A 350 g toy robot lifts itself onto a round foot and spins on it. One shaft joins the foot to the drive; 200,000 are needed a year. Heights are above the floor, with the shaft up; it moves 6 mm down.

- Foot: a plastic hole, 2.97 mm across, from 32.6 down to 23 mm. The joint must hold for good.
- Fixed guide bore: 3.24 mm, at 34.4 to 38.4 mm.
- Driving gear, fixed in height: hexagonal bore, 3.24 mm across flats at its narrowest, at 43 to 51 mm.
- Slider that moves the shaft both ways while it turns: a slot 3.9 mm wide from 58.9 mm up, which opens to a pocket 6.1 wide at 60.5 to 62.04 mm. Fixed faces 5.95 mm apart stand before and behind the pocket.
- Thrust up to 30 N, torque 41 N mm. When the robot leans on its foot's edge, 18 mm out, its weight bends the shaft.

Bending chooses the material. Leaning gives 3.4 N × 18 mm = 61 N mm over the 7.8 mm between foot and guide when the shaft is down. A 3 mm acetal rod would bend by about 2.4° there; steel bends by about 0.03°, at 23 MPa.

Cold heading forms head and hexagon from wire without chips, which suits this number. The shaft is then hardened and plated.

- The head, 5.7 mm across and 1.4 thick, turns in the slider's pocket, takes thrust both ways, and is steadied by the fixed faces.
- The hexagon is 3.1 mm across flats and slides in the gear. Its corners would not pass the guide bore, so it starts at 45.5 mm and is still 1.1 mm above the bore after the 6 mm travel.
- Below it the shaft is round, 3 mm, for the guide and the foot. Its lower end is knurled and pressed 9.6 mm into the foot, with a 0.3 mm chamfer to start it.

The model, in CadQuery:

```python
"""Pedestal shaft. Its head hangs in the slider, its hexagon slides in the driving gear, and its lower end, knurled but drawn plain, is pressed into the foot."""

import math

import cadquery as cq

SHAFT_D, SHAFT_END = 3, 23
SHAFT_HEX, SHAFT_HEX_Z, SHAFT_HEAD_D, SHAFT_HEAD_Z = 3.1, 45.5, 5.7, (60.6, 62)  # the head runs between the two fixed faces

hex_r = SHAFT_HEX / math.sqrt(3)  # to a corner
hex_points = [
    (hex_r * math.cos(math.radians(a)), hex_r * math.sin(math.radians(a)))
    for a in range(0, 360, 60)
]

hexagon = (
    cq.Workplane("XY", origin=(0, 0, SHAFT_HEX_Z))
    .polyline(hex_points)
    .close()
    .extrude(SHAFT_HEAD_Z[0] - SHAFT_HEX_Z)
)
head = (
    cq.Workplane("XY", origin=(0, 0, SHAFT_HEAD_Z[0]))
    .circle(SHAFT_HEAD_D / 2)
    .extrude(SHAFT_HEAD_Z[1] - SHAFT_HEAD_Z[0])
    .faces(">Z").edges().fillet(0.5)
)
shaft = (
    cq.Workplane("XY", origin=(0, 0, SHAFT_END))
    .circle(SHAFT_D / 2)
    .extrude(SHAFT_HEX_Z - SHAFT_END)
    .faces("<Z").edges().chamfer(0.3)
    .union(hexagon)
    .union(head)
)

result = shaft
```
